A robot's forearm is open on both flanks: a belt drive runs on one and cables on the other. Design one closure that fits either flank.

All sizes are from the wrist axis, on the flank's flat face:
- The face runs from 216 mm behind the axis, where the forearm's root rises 16 mm above it, to a bowed nose 48 mm ahead. It is 108 mm high back to front as far as 85 mm behind the axis, then tapers to 88 mm at 31 mm ahead. It is symmetrical about the centre line.
- M3 threads: 193 and 85 mm behind, each 48.5 mm above and below the centre line, and one 42 mm ahead on it.
- Pulleys 26 mm in diameter stand 13.5 mm above the face, on the axis and 123 mm behind it.
- A soft seal between is held at 1 mm.
- IP54, coolant mist. 800 a year.

Because the flank is symmetrical about its centre line, a symmetrical cover turned over fits the other side. One mould then makes all 800 a year, in PC-ABS.

The pulleys fix the height. The cover is 16 mm high with a 2.5 mm wall, so its ceiling lies 13.5 mm above its own edge and 14.5 mm above the face with the seal. That leaves 1 mm over the pulleys, so the panel must stay flat.

A 3 mm rim follows the outline, then a bevel runs in 15 mm all round except at the rear, where the cover meets the forearm's root. The bevel takes off the corners that would catch on a workpiece.

The five screw heads sit in wells cut into the bevel, on 3 mm floors. Under each, a 6.4 mm collar passes through the seal to the metal and holds a steel sleeve, so the screw clamps steel and the seal keeps its 1 mm.

The model, in FreeCAD:

```python
"""Forearm cover. The origin is on the wrist axis at the cover's edge, 1 mm above the flank's face; x runs ahead and z outward."""

import math
import FreeCAD as App
import Part
from FreeCAD import Vector


def grid_of(xs, ys):
    return tuple((x, y) for x in xs for y in ys)


COUNTERBORE = {3: 6.5, 4: 8, 5: 10, 6: 11, 8: 15}

PACKING = 1
LIMITER_D, LIMITER_BOSS_D = {3: 4.4, 4: 5.5}, {3: 6.4, 4: 7.5}  # steel sleeves that take the screws' load in the moulded covers
HALF_HEIGHT, BODY_HALF, COVER_HALF, BEVEL = 54, 43, 59, 15  # the section that elbow and forearm share
ROOT_TO = -216
TAPER_FROM = -85
NOSE_X = 31
NOSE_HALF = 44
NOSE = 48
COVER_WALL, COVER_RIM = 2.5, 3
SIDE_SPOTS = grid_of((-193, TAPER_FROM), (-48.5, 48.5)) + ((42, 0),)


def forearm_side(rear, inset=0, level=0):
    """The forearm from the side: parallel, then tapering to a bowed nose."""
    x, z, high = NOSE_X - inset / 2, NOSE_HALF - inset, HALF_HEIGHT - inset
    points = [(x, z), (TAPER_FROM, high), (rear, high), (rear, -high), (TAPER_FROM, -high), (x, -z)]
    outline = Part.makePolygon([Vector(px, py, level) for px, py in points])
    nose = Part.Arc(Vector(x, -z, level), Vector(NOSE - inset, 0, level), Vector(x, z, level))
    return Part.Wire(outline.Edges + [nose.toShape()])


def wells(spots, z, d, height):
    """Drafted wells for screw heads, or the bosses round them."""
    cones = []
    for x, y in spots:
        cone = Part.makeCone(d / 2, d / 2 + height * math.tan(math.radians(1.5)), height)
        # the seam faces the cover's edge, so that it doesn't split the boss
        turn = math.copysign(90, y) if y else 0
        cone.Placement = App.Placement(Vector(x, y, z), App.Rotation(Vector(0, 0, 1), turn))
        cones.append(cone)
    return cones


def collars(spots, size):
    """Under a moulded cover's bosses: they pass through the gasket and bear on the casting"""
    return [Part.makeCylinder(LIMITER_BOSS_D[size] / 2, PACKING, Vector(x, y, -PACKING)) for x, y in spots]


def limiter_holes(spots, size):
    """The lowest 4 mm grip the limiter."""
    r = (LIMITER_D[size] - 0.05) / 2
    return [Part.makeCylinder(r, 4, Vector(x, y, -PACKING)) for x, y in spots]


def side_form(wall):
    """A forearm cover on its joint face: a low rim, a bevel all round but at the rear, and a flat panel."""
    high, rear = COVER_HALF - BODY_HALF, ROOT_TO + 0.3
    levels = ((0, wall), (COVER_RIM - 0.4 * wall, wall + 0.1), (high - wall, BEVEL + 0.4 * wall))
    loft = Part.makeLoft([forearm_side(rear + wall + z / 40, inset, z) for z, inset in levels], True, True)

    # the rear is one flat face from the joint to the panel
    middle, rear_limit = levels[1][0], rear + wall + 1
    rear_edges = [e for e in loft.Edges
                  if e.BoundBox.XMax < rear_limit and abs(e.CenterOfMass.z - middle) > 0.01]
    rear_edges.sort(key=lambda e: math.atan2(e.CenterOfMass.z - middle, e.CenterOfMass.y))
    rear_face = Part.Face(Part.Wire(rear_edges))
    if rear_face.normalAt(0, 0).x > 0:
        rear_face.reverse()
    faces = [f for f in loft.Faces if f.BoundBox.XMax > rear_limit]
    form = Part.Solid(Part.Shell(faces + [rear_face]))

    if wall:
        form = form.makeFillet(COVER_WALL / 2, [e for e in form.Edges if e.CenterOfMass.z > 0.1])
    return form.cut(wells(SIDE_SPOTS, 0 if wall else COVER_RIM, COUNTERBORE[3] + 1.4 * wall, high))


cover = side_form(0)
cover = cover.cut(side_form(COVER_WALL))
cover = cover.fuse(collars(SIDE_SPOTS, 3))
cover = cover.cut(limiter_holes(SIDE_SPOTS, 3))

result = cover
Part.show(result)
```
